This part holds the two bearings of the robot's turning neck. Datum is the top of the neck plate, on the neck's axis.

The plate is 5 mm thick, with a 56.3 mm hole, four M5 threads on a 72 mm circle and a 6 mm pin, 36 mm behind the axis, that also serves as the pan stop. The threads are 90° apart, the nearest two 45° either side of the pin.

Upper bearing: 30 × 47 × 9, its lower face 44 mm above the datum. Lower bearing: 30 × 42 × 7, its lower face 1 mm below. A nut on the 30 mm shaft clamps both inner rings against a spacer between them. Shaft and bearings go in from above.

Someone may pull the head sideways with 100 N, 235 mm above the datum. Turning parts pass 66 mm above and 9 mm below. We make 30 a year.

With the inner rings clamped together, only one outer ring may be fixed, or the bearings would fight over small length errors. The upper one is pressed into a 46.98 mm seat against its own shoulder and held by a circlip. The lower slides in a 42.02 mm seat, with 0.5 mm free above the lip.

The pull loads them with 100 × 186.5/46 = 405 N below and 505 above, little for a wall of 4.5 mm at the upper seat and 3.25 at the circlip's groove.

The bore steps down from the top, so the smaller bearing drops past the larger seat. It also lets both seats be turned in one set-up, which keeps them in line. Between them the bore is relieved to 43 mm.

Outside, a 56 mm body centres in the plate under an 84 × 7 mm flange with four 5.5 mm holes and the pin's hole. 6061 bar.

The model, in build123d:

```python
"""Neck housing. The bore steps down: the lower bearing drops through to its seat, and the upper one is pressed against its own shoulder.

Heights count from the floor under the robot: the datum, the top of the neck plate, is at z = 1140. y runs to the rear.
"""

import math
from build123d import *

CLEAR = {2.5: 2.9, 3: 3.4, 4: 4.5, 5: 5.5, 6: 6.6, 8: 9}
PLATE = 5
POST_TOP = 1135
NECK_PLATE_TOP = POST_TOP + PLATE
BEARING = (30, 47, 9)
BEARING_Z = (1139, 1184)
BEARING_SEAT = 46.98
LOWER_BEARING = (30, 42, 7)
LOWER_SEAT = 42.02
BEARING_FLOAT = 0.5
HOUSING_D, HOUSING_Z, HOUSING_FLANGE, HOUSING_RELIEF, HOUSING_LIP, HOUSING_PCD = 56, (1136, 1199), (84, 7), 43, 39, 72
CLIP_GROOVE, CLIP_Z = (49.5, 1.85), BEARING_Z[1] + BEARING[2]  # DIN 472
DOWEL_D = 6
LOW = (Align.CENTER, Align.CENTER, Align.MIN)
UP = Rot(0, 0, 0)


def sin(degrees):
    return math.sin(math.radians(degrees))


def cos(degrees):
    return math.cos(math.radians(degrees))


def rounded_polygon(corners):
    """A sketch through corners (x, y), or (x, y, radius) where they are rounded."""
    if sum(a[0] * b[1] - b[0] * a[1] for a, b in zip(corners, [*corners[1:], corners[0]])) < 0:
        corners = corners[::-1]
    with BuildSketch(mode=Mode.PRIVATE) as sketch:
        Polygon(*(corner[:2] for corner in corners), align=None)
        for x, y, radius in (corner for corner in corners if len(corner) > 2):
            fillet(sketch.vertices().sort_by_distance((x, y, 0))[0], radius)
    return sketch.sketch


def turned(profile):
    """Adds what a profile of (radius, z) sweeps about z."""
    revolve(Plane.XZ * rounded_polygon(profile), Axis.Z)


def drill(places, diameter, depth=12):
    """Holes through a wall, each along its place's axis."""
    with Locations(*places):
        Cylinder(diameter / 2, 2 * depth, mode=Mode.SUBTRACT)


def ring(diameter, count=4, start=45):
    return [(diameter / 2 * cos(start + 360 * k / count), diameter / 2 * sin(start + 360 * k / count)) for k in range(count)]


def at(points, z, turn=UP):
    """Places at a height; what is put there comes from the place's +z."""
    return [Pos(x, y, z) * turn for x, y in points]


FLANGE_TOP = NECK_PLATE_TOP + HOUSING_FLANGE[1]
HOUSING_UPPER = [(HOUSING_D / 2 - 0.5, HOUSING_Z[1]), (HOUSING_D / 2, HOUSING_Z[1] - 0.5), (HOUSING_D / 2, FLANGE_TOP), (HOUSING_FLANGE[0] / 2, FLANGE_TOP), (HOUSING_FLANGE[0] / 2, NECK_PLATE_TOP)]
HOUSING_LOWER = [(HOUSING_D / 2 - 0.5, HOUSING_Z[0]), (HOUSING_D / 2, HOUSING_Z[0] + 0.5), (HOUSING_D / 2, NECK_PLATE_TOP), HOUSING_UPPER[-1]]
LOWER_TOP, LIP_Z = BEARING_Z[0] + LOWER_BEARING[2], BEARING_Z[0] - BEARING_FLOAT
HOUSING_BORE = [(BEARING[1] / 2 + 1, HOUSING_Z[1]), (BEARING[1] / 2 + 0.1, HOUSING_Z[1] - 1), (BEARING[1] / 2 + 0.1, CLIP_Z + 1), (BEARING_SEAT / 2, CLIP_Z), (BEARING_SEAT / 2, BEARING_Z[1]),
                (HOUSING_RELIEF / 2, BEARING_Z[1]), (HOUSING_RELIEF / 2, LOWER_TOP + 2), (LOWER_SEAT / 2, LOWER_TOP + 1), (LOWER_SEAT / 2, LIP_Z), (HOUSING_LIP / 2, LIP_Z), (HOUSING_LIP / 2, HOUSING_Z[0])]

with BuildPart() as housing:
    turned([*HOUSING_UPPER, *HOUSING_LOWER[-2::-1], *HOUSING_BORE[::-1]])
    with Locations((0, 0, CLIP_Z)):
        Cylinder(CLIP_GROOVE[0] / 2, CLIP_GROOVE[1], align=LOW, mode=Mode.SUBTRACT)
    drill(at(ring(HOUSING_PCD), FLANGE_TOP), CLEAR[5])
    drill(at([(0, HOUSING_PCD / 2)], FLANGE_TOP), DOWEL_D)

result = housing.part
```
